Each blower wheel in a ceiling air conditioner needs a firm seat on the motor's shaft; with two wheels per unit that is 40,000 a year. The shaft is 12 mm in diameter with a flat 5 mm from its axis. The wheel is plastic, 149 mm across, and is moulded directly round this part over a length of 16 mm, centred on the wheel's middle.

It turns at up to 1,300 rpm and passes 0.25 N·m. A fitter must be able to take the wheel off with a key put in between the blades, on one side of that moulded length.

Plastic would creep under a clamping screw and let the wheel work loose, so the seat is steel. Free-cutting 11SMnPb30 suits a part that is turned complete from bar, and zinc keeps rust away.

The neck is 20 mm in diameter and 16 mm long, and is knurled so that the moulded wheel can neither turn nor slide. Next to it a 25 mm collar, also 16 mm long, stays outside the plastic. It carries one radial M6 hole halfway along for a set screw that bears on the shaft's flat. The wall there is (25 − 12) / 2 = 6.5 mm, a little more than the screw's diameter, which gives it six turns of thread.

The 12 mm bore is reamed through the full 32 mm. A seat 2.7 shaft diameters long keeps the wheel from tilting when the screw pushes it to one side. A 0.4 mm fillet eases the corner between neck and collar.

The part in FreeCAD (millimetres):

```python
"""Hub. The knurled neck stands in the wheel's mould."""

import FreeCAD as App
import Part
from FreeCAD import Vector

SHAFT_D = 12
HUB_D = 25
HUB_NECK = 20
HUB_GRIP = 8
HUB_L = 24
SET_SCREW_Z = 16

neck = Part.makeCylinder(HUB_NECK / 2, 2 * HUB_GRIP, Vector(0, 0, -HUB_GRIP))
hub = neck.fuse(Part.makeCylinder(HUB_D / 2, HUB_L - HUB_GRIP, Vector(0, 0, HUB_GRIP)))

# inner corner where the neck meets the hub
corner = [
    e
    for e in hub.Edges
    if isinstance(e.Curve, Part.Circle)
    and abs(e.Curve.Radius - HUB_NECK / 2) < 1e-6
    and abs(e.Curve.Center.z - HUB_GRIP) < 1e-6
]
hub = hub.makeFillet(0.4, corner)

shaft = Part.makeCylinder(SHAFT_D / 2, HUB_GRIP + HUB_L, Vector(0, 0, -HUB_GRIP))
set_screw = Part.makeCylinder(3, HUB_D, Vector(0, 0, SET_SCREW_Z), Vector(1, 0, 0))  # M6

result = hub.cut(shaft).cut(set_screw)
Part.show(result)
```
